In a changeover switch, two parallel blades bridge two fixed contacts and share 630 A. This is one blade; it turns about its middle, 45 degrees each way, and works at both ends and in both directions.
- The fixed contacts are 6 mm thick, with edges bevelled to 2.6 mm that begin 24 mm above and below the axis.
- The pair rests 5.2 mm apart on a rotor web. Springs press each end with about 70 N.
- 4 mm pins pass through at 29 mm either side of the axis.
- The rotor's opening is 23.8 mm high.
- A window pane stands 51.5 mm in front of the axis; keep 1.5 mm clear.
- At off, each end needs 8 mm of air to the contacts after 4 mm of play.
- 120,000 a year.

Both ends and both edges do the same work, so the blade is symmetrical and can be fitted either end first. It is stamped from 4 mm ETP copper strip and left bare.

The long edges flare away from the contact face by 12 degrees. Each lip stands 1.0 mm off, so the pair opens to 7.2 mm at its mouth and slides over a 6 mm contact. The lips are 4 mm long, one thickness, which the forming die needs.

At 23.5 mm wide it fits the rotor's opening and leaves 12.3 mm of air at off. At 97 mm long its corners swing at 49.9 mm radius, 1.6 mm inside the pane. The section is 91 mm2, or 3.5 A/mm2 at 315 A. Across the 4.2 mm pin hole it rises to 4.2 A/mm2, over a short length that the full section on each side cools.

The part in build123d (millimetres):

```python
"""Blade. Its contact face is z = 0; both edges are flared away from it as a lead-in."""

from build123d import *

BLADE_L = 97
BLADE_T = 4
BLADE_FLAT = 12.3
LIP_R, LIP_ANGLE, LIP_L = 4, 12, 4  # the die needs a lip one thickness long
PIN_X = 29
PIN_HOLE = 4.2

with BuildPart() as blade:
    with BuildSketch(Plane.YZ):
        with BuildLine():
            flat = Line((0, 0), (BLADE_FLAT / 2, 0))
            bend = JernArc(flat @ 1, flat % 1, LIP_R + BLADE_T, LIP_ANGLE)
            lip = PolarLine(bend @ 1, LIP_L, LIP_ANGLE)
            edge = PolarLine(lip @ 1, BLADE_T, LIP_ANGLE + 90)
            back = PolarLine(edge @ 1, LIP_L, LIP_ANGLE + 180)
            bend = JernArc(back @ 1, back % 1, LIP_R, -LIP_ANGLE)
            Polyline(bend @ 1, (0, BLADE_T), (0, 0))
        make_face()
        mirror(about=Plane.YZ)
    extrude(amount=BLADE_L / 2, both=True)
    with GridLocations(2 * PIN_X, 0, 2, 1):
        Hole(PIN_HOLE / 2)

result = blade.part
```
